- Takes the drive from a small motor into the first wheel of a servo's gear train.
- Motor shaft: 0.8 mm, ground to h6. It ends 1.6 mm above the pinion's lower face, which is the datum (z 0).
- Wheel: 58 teeth, module 0.15, 20 degrees, profile shift -0.5, tip diameter 8.88 mm, at 5.1 mm centres. It lies between z 0.15 and 0.65. The ratio is 5.8:1.
- Another wheel reaches to within 0.55 mm of the shaft's axis, at z 2.15.
- Load: 2.3 mN m at stall, and up to 19,000 rpm unloaded.
- It must not slip on the shaft, which has no flat.
- Greased, -15 to +60 °C.
- The maker can't hob teeth finer than module 0.3.
- 50,000 needed each year.

A ratio of 5.8 against 58 teeth means ten teeth at module 0.15. That is too fine for the maker's hob, so the pinion is metal injection moulded in 42CrMo4 and its bore reamed afterwards. A profile shift of +0.5 keeps such a small pinion's roots thick.

The wheel covers only 0.5 mm, but the pinion is 1.6 mm long, the full length of shaft on offer, because it holds by a press fit alone. The bore is 0.785 mm H6, so it is 0.003 to 0.015 mm tight. Pressing flattens the surfaces by about 0.8 of their summed Rz: with 1 µm on the ground shaft and 2 µm in the bore, that takes 0.0024 mm. At the loosest, the 0.0006 mm left gives about 42 MPa, which on 1.4 mm of length with friction of 0.12 holds some 7 mN m, three times the 2.3 needed. With a coarser bore or shaft it could slip, so the bore must be reamed to Rz 2 µm or finer, and the motor ordered with its shaft ground to Rz 1 µm or finer.

The roots are 1.2 mm across, which leaves a rim of 0.2 mm. At the tightest fit that rim must yield, so the steel stays unhardened. A 0.1 mm chamfer leads the shaft in.

The part in FreeCAD (millimetres):

```python
"""Motor pinion."""

import FreeCAD as App
import Part
from FreeCAD import Vector
from math import acos, cos, pi, radians, sin, tan

MOTOR_CENTRES = 5.1
MODULE, ANGLE, PINION, SHIFT = 0.15, 20, 10, 0.5
PINION_TIP, WHEEL_TIP = 1.92, 8.88
TOWARD = 90  # the pinion's way to the wheel
BACKLASH, TIP_GAP = 0.015, 0.06  # taken off each tooth; between a tip and its mate's root
PRESS = 0.015
BREAK = 0.1  # chamfer on small edges
MOTOR_PINION_LENGTH = 1.6
MOTOR_SHAFT = 0.8


def polar(r, angle):
    return Vector(r * cos(angle), r * sin(angle), 0)


def involute(angle):
    return tan(angle) - angle


def arc(points):
    return Part.Arc(*points).toShape()


def pinion_teeth():
    """Involute spur teeth with full round roots; the first one points `TOWARD` degrees from +x."""
    alpha, step = radians(ANGLE), 2 * pi / PINION
    base_r, tip_r, root_r = MODULE * PINION / 2 * cos(alpha), PINION_TIP / 2, MOTOR_CENTRES - WHEEL_TIP / 2 - TIP_GAP
    thick = MODULE * (pi / 2 + 2 * SHIFT * tan(alpha)) - BACKLASH

    def half(r):
        return thick / (MODULE * PINION) + involute(alpha) - involute(acos(min(base_r / r, 1)))

    # The root's round runs into the flank at foot_r, on a radial line below the base circle
    gap = step / 2 - half(base_r)
    foot_r = root_r * cos(gap) / (1 - sin(gap))
    flank = [base_r + (tip_r - base_r) * share for share in (0, 0.1, 0.3, 0.65, 1)]
    edges = []
    for k in range(PINION):
        mid = radians(TOWARD) + k * step
        low, high = [[polar(r, mid + side * half(r)) for r in [foot_r] + flank] for side in (-1, 1)]
        high.reverse()
        edges += [
            Part.LineSegment(low[0], low[1]).toShape(),
            arc(low[1:4]),
            arc(low[3:6]),
            arc([low[5], polar(tip_r, mid), high[0]]),
            arc(high[0:3]),
            arc(high[2:5]),
            Part.LineSegment(high[4], high[5]).toShape(),
            arc([high[5], polar(root_r, mid + step / 2), polar(foot_r, mid + step - half(foot_r))]),
        ]
    return Part.Face(Part.Wire(edges))


# Moulded in steel, then reamed to this bore
teeth, bore = pinion_teeth(), MOTOR_SHAFT - PRESS
gear = teeth.extrude(Vector(0, 0, MOTOR_PINION_LENGTH))
gear = gear.cut(Part.makeCylinder(bore / 2, MOTOR_PINION_LENGTH))
gear = gear.cut(Part.makeCone(bore / 2 + BREAK, bore / 2, BREAK))

result = gear
Part.show(result)
```
